Two small motors in a robot's forearm each drive a toothed belt, and each hangs on a plate like this; that makes 600 plates a year. The plate lies on a machined wall over a window 67 mm long, in the belt's direction, and 64 mm high. Taking the motor's axis as datum, the wall has M4 threads at ±40 mm along the belt and ±24 mm across it. The motor has a pilot 50 mm across and 3 mm long, and four M4 threads on a 70 mm circle at 45°. Its pulley's flange, 38 mm across, begins 4.5 mm above the wall, and the belt runs within 18 mm of the centre line. The belt pulls with up to 36 N and needs about 3 mm of tightening travel.

Everything here is flat, so a laser-cut sheet does the job. I choose 3.04 mm DC01, zinc-plated. It is as thick as the motor's pilot is long, so the pilot ends flush, and about 1.5 mm stays free under the pulley's flange.

Belt tension is set by sliding the whole plate. The four wall screws therefore pass through slots that give 3 mm of travel along the belt. Friction under four M4 heads easily holds 36 N. The motor sits in a 50.3 mm hole and on four plain 4.5 mm holes.

At 96 × 64 mm the plate overlaps the wall by 14.5 mm at each end of the window, and more than 4 mm of metal remains outside the slots. The screw heads stay about 2.5 mm clear of the belt.

CAD program (CadQuery, mm):

```python
"""Motor plate."""

import math
import cadquery as cq

CLEAR = {3: 3.4, 4: 4.5, 5: 5.5, 6: 6.6, 8: 9, 10: 11, 12: 13.5, 16: 18}  # ISO 273, medium, but M16 has 0.5 more


def ring(circle, count, first=0, centre=(0, 0)):
    return [polar(circle / 2, first + 360 * k / count, centre) for k in range(count)]


def polar(radius, angle, centre=(0, 0)):
    return centre[0] + radius * math.cos(math.radians(angle)), centre[1] + radius * math.sin(math.radians(angle))


def grid(us, vs):
    return [(u, v) for u in us for v in vs]


def both(size, middle=0):
    return middle - size, middle + size


SMALL_PILOT = 50
SMALL_CIRCLE = 70
SHEET_T = 3.04
MOTOR_PLATE, MOTOR_PLATE_SCREWS, BELT_TAKE_UP = (96, 64), grid(both(40), both(24)), 3


def make_motor_plate():
    return (
        cq.Workplane("XY")
        .box(*MOTOR_PLATE, SHEET_T, centered=(True, True, False))
        .edges("|Z")
        .fillet(6)
        .faces(">Z")
        .workplane(origin=(0, 0, SHEET_T))
        .hole(SMALL_PILOT + 2 * 0.15)
        .pushPoints(ring(SMALL_CIRCLE, 4, 45))
        .hole(CLEAR[4])
        .pushPoints(MOTOR_PLATE_SCREWS)
        .slot2D(BELT_TAKE_UP + CLEAR[4], CLEAR[4])
        .cutThruAll()
    )


result = make_motor_plate()
```
